- Encloses the motor of a fin actuator, between the vehicle's tail hub and the actuator's upper case.
- Datum: the hub's flat face, z outward. The hub has a round recess, 68 mm across and 8.5 mm deep, with a 1 mm chamfer at its mouth.
- The upper case rests at z = 62. Its spigot, 67.94 mm across and 8 mm long with an O-ring, points down.
- The motor inside is 60 mm across. It is fitted to the upper case first, and the sleeve then slides over it.
- Four M5 screws on a 42 mm radius pull the upper case to the hub, and pass outside the sleeve.
- Oil inside, sea outside; the oil is at most 0.34 bar above the sea at any depth.
- The fin bends the joint with up to 20 N m.
- 80 a year.

Oil and sea nearly balance, so this is a spacer with two seals rather than a pressure vessel. I turn it from 6061 bar and hard-anodise it against the sea.

The outside is 76 mm, which leaves 1.5 mm to the screws. The 61 mm bore slides over the motor with half a millimetre all round. Between them stands a 7.5 mm wall, and a flat shoulder at each end takes the clamping of the screws. Clear of the chamfers it bears on a ring 3 mm wide at the hub and 2.7 mm wide at the upper case.

Its lower end repeats the case's own spigot: 67.94 mm across and 8 mm long, with a groove for a 2 mm O-ring. Its upper end repeats the hub's recess, 68 mm and 8.5 mm deep. One O-ring size then serves both joints, and the spigots centre the stack. A 1 mm chamfer at the recess leads the ring in.

The thinnest place is under the groove, 1.9 mm. Even if that section took all 20 N m it would see under 4 MPa.

The part in FreeCAD (millimetres):

```python
"""Can sleeve."""

import FreeCAD as App
import Part
from FreeCAD import Vector

LEAD_IN = 1
CORD_GROOVE = (1.55, 2.7)
CAN_SPIGOT_D = 68
CAN_FLANGE_Z = (62, 70)
CAN_SPIGOT_L = 8
CAN_SLEEVE = (61, 76)


def broken(points):
    """A profile of (r, z) corners; a third number chamfers that corner."""
    out = []
    for before, p, after in zip([points[-1], *points], points, [*points[1:], points[0]]):
        here = Vector(p[0], 0, p[1])
        if len(p) > 2:
            for q in (before, after):
                out.append(here + (Vector(q[0], 0, q[1]) - here).normalize() * p[2])
        else:
            out.append(here)
    return out


def half_section(points):
    corners = broken(points)
    return Part.Face(Part.makePolygon([*corners, corners[0]]))


def grooved(r, z, depth, width):
    """Corners of a groove in a profile that runs along radius r toward +z."""
    return [(r, z), (r - depth, z), (r - depth, z + width), (r, z + width)]


def turned(profile):
    return half_section(profile).revolve(Vector(0, 0, 0), Vector(0, 0, 1), 360)


def can_spigot(z):
    """Corners of a spigot with its O-ring's groove, up to the shoulder at z."""
    r = CAN_SPIGOT_D / 2 - 0.03
    return [(r, z - CAN_SPIGOT_L, 0.8), *grooved(r, z - 5, *CORD_GROOVE), (r, z)]


def can_sleeve_profile():
    (bore, r), top, seat = (d / 2 for d in CAN_SLEEVE), CAN_FLANGE_Z[0], CAN_SPIGOT_D / 2
    return [(bore, -CAN_SPIGOT_L, 0.5), *can_spigot(0), (r, 0), (r, top, 0.3), (seat, top, LEAD_IN), (seat, top - CAN_SPIGOT_L - 0.5), (bore, top - CAN_SPIGOT_L - 0.5)]


def make_can_sleeve():
    """Covers the motor; the can's screws clamp it to the hub."""
    return turned(can_sleeve_profile())


result = make_can_sleeve()
Part.show(result)
```
